The spray tank of a drone drains through a round opening of 50 mm in its flat underside, and a removable cap has to screw on there. The tank is HDPE with 2 mm walls, too thin to thread. Measured down from the underside, the cap's M64 x 3 thread starts at 5.5 mm, and its rubber ring, 52 mm inside and 60 mm outside, seals at 30 mm. A filter basket goes in from below: its 55 mm rim stays just above the ring, and its body tapers from 48.4 to 41 mm over 55 mm on its way up into the tank. A foot plate surrounds the place with a 66.4 mm hole. The head of liquid is 0.05 bar, and the liquid attacks many glues. 2,000 a year.

Glue won't last on HDPE, so the neck is HDPE as well and is spin-welded to the tank. A pilot 49.6 mm across and 2 mm long centres it in the opening while it spins, and the flat shoulder outside the pilot, out to 65 mm, is the weld face. That leaves 0.7 mm to the foot plate.

The pilot is only as long as the tank's wall is thick, so it ends flush with the floor inside. A pilot of 6 mm would guide the neck better, but it would stand 4 mm above the floor and hold back a pool of spray liquid that deep, which couldn't drain.

The thread ends 22 mm down. Below it a plain nose of 59.4 mm guides the cap on and ends at 30 mm in a face only 2 mm wide, which presses into the rubber with little tightening.

Inside, the bore is about 55 mm, so the filter's rim fits. At the tank's wall it narrows to 45 mm, which the tapered basket just passes. About 2.6 mm of wall remains behind the thread.

The blank is injection moulded and the thread is cut on a lathe, so no mould seam crosses it.

CAD program (CadQuery, mm):

```python
"""Outlet neck; z runs down from the tank's underside."""

import cadquery as cq

TANK_WALL = 2
OUTLET_BORE = 50
OUTLET_THREAD = 64
OUTLET_H = 30


def turned(profile):
    """Revolves a profile of (radius, length along the axis)."""
    return cq.Workplane("XZ").polyline(profile).close().revolve(360, (0, 0, 0), (0, 1, 0))


def spud_profile(bore, thread, height, machined=True):
    """A threaded neck that is spin-welded on the tank, with a pilot in the tank's opening that ends flush with the wall inside."""
    r, pilot, stock = thread / 2, bore / 2 - 0.2, 0 if machined else 0.25
    return [(pilot - 2.5, -TANK_WALL), (pilot - 0.1, -TANK_WALL), (pilot, 0), (r + 0.5, 0), (r + 0.5, 0.4), (r + 2 * stock, 0.5), (r + stock, height - 8),
            (r - 2.2, height - 7.2), (r - 2.3, height), (r - 4.3, height), (r - 4.6, 3), (pilot - 2.3, 3)]


machined = True

result = turned(spud_profile(OUTLET_BORE, OUTLET_THREAD, OUTLET_H, machined))
```
